At the live end of a 16 A fuse holder, a sliding contact presses on the fuse's 6.35 mm ferrule and carries a flat terminal out through the housing's rear wall. Taking the face that touches the fuse as datum, with the fuse locked in: the bore is 6.6 mm wide up to a step, 5.7 mm across, at 3.2 mm; the rear wall lies from 8.6 to 10.2 with a 3.4 mm hole; a spring of 4.0 mm inside and 5.4 mm outside diameter pushes the contact forward with up to 25 N; and the terminal's tang, 0.8 thick and 3 wide, begins at 9.7, with a 1.3 mm hole centred at 11.3. It must slide 1.6 mm forward and at least 1.9 mm back, and pass 96 N of push and 88 N of pull from the terminal; 500,000 are needed a year.

A round headed pin does all of this, and at this volume it is headed from 3.2 mm brass wire rather than turned. The 6.4 mm head is two wire diameters across and 1 mm thick. It takes 4 mm of wire, little enough to upset in one blow.

The head's front is the contact, its back seats the spring, and its rim stops on the step after 2.2 mm of travel. An 88 N pull there bears on about 2.8 mm², or 31 MPa.

The tail is slotted 3.1 mm deep to take the tang. Two punches close the slot and drive its cheeks into the tang's hole. The two plugs share the pull in shear: 88 / 2.65 = 33 MPa. The shank has 0.1 mm of play a side in the wall, so it slides and can also swivel to suit the wire. Tin plating covers the whole piece.

The model, in FreeCAD:

```python
"""Contact stud. z = 0 is the face that the fuse bears on. Its forked tail takes the end terminal."""

import FreeCAD as App
import Part
from FreeCAD import Vector

FUSE_L = 31.8
BODY_L = 40
SLOT_PLAY = 0.1
TAB_T = 0.8
TANG_L = 2.1
STUD_D, STUD_HEAD_D, STUD_HEAD_T, STUD_EDGE = 3.2, 6.4, 1, 0.2
FORK_L, STAKE_D, STAKE_Z, STAKE_DEPTH = 3.1, 1.3, 1.6, 0.7
TRAVEL = 1.6
SEAT_Z = 5.1
SLEEVE_L = 8.1
SLEEVE_T = 0.5
SLEEVE_Z = SEAT_Z + SLEEVE_T - SLEEVE_L
FUSE_Z = SLEEVE_Z + SLEEVE_T
CONTACT_Z = FUSE_Z + FUSE_L
END_Z = BODY_L + TRAVEL
STUD_L = END_Z - TANG_L + FORK_L - CONTACT_Z
staked = True

head = Part.makeCylinder(STUD_HEAD_D / 2, STUD_HEAD_T)
shank = Part.makeCylinder(STUD_D / 2, STUD_L - STUD_HEAD_T, Vector(0, 0, STUD_HEAD_T))
stud = head.fuse(shank)
stud = stud.makeFillet(STUD_EDGE, [e for e in stud.Edges if isinstance(e.Curve, Part.Circle)])

slot_w = TAB_T if staked else TAB_T + SLOT_PLAY
slot = Part.makeBox(
    STUD_HEAD_D, slot_w, FORK_L, Vector(-STUD_HEAD_D / 2, -slot_w / 2, STUD_L - FORK_L)
)
stud = stud.cut(slot)

if staked:  # two punches close the fork and drive its cheeks into the terminal's hole
    stake_z = STUD_L - FORK_L + STAKE_Z
    cheeks = Part.makeCylinder(STAKE_D / 2, TAB_T, Vector(0, -TAB_T / 2, stake_z), Vector(0, 1, 0))
    stud = stud.fuse(cheeks)
    for way in (1, -1):
        punch = Part.makeCone(
            STAKE_D / 3,
            STAKE_D / 2,
            STAKE_DEPTH,
            Vector(0, way * (STUD_D / 2 - STAKE_DEPTH), stake_z),
            Vector(0, way, 0),
        )
        stud = stud.cut(punch)

result = stud
Part.show(result)
```
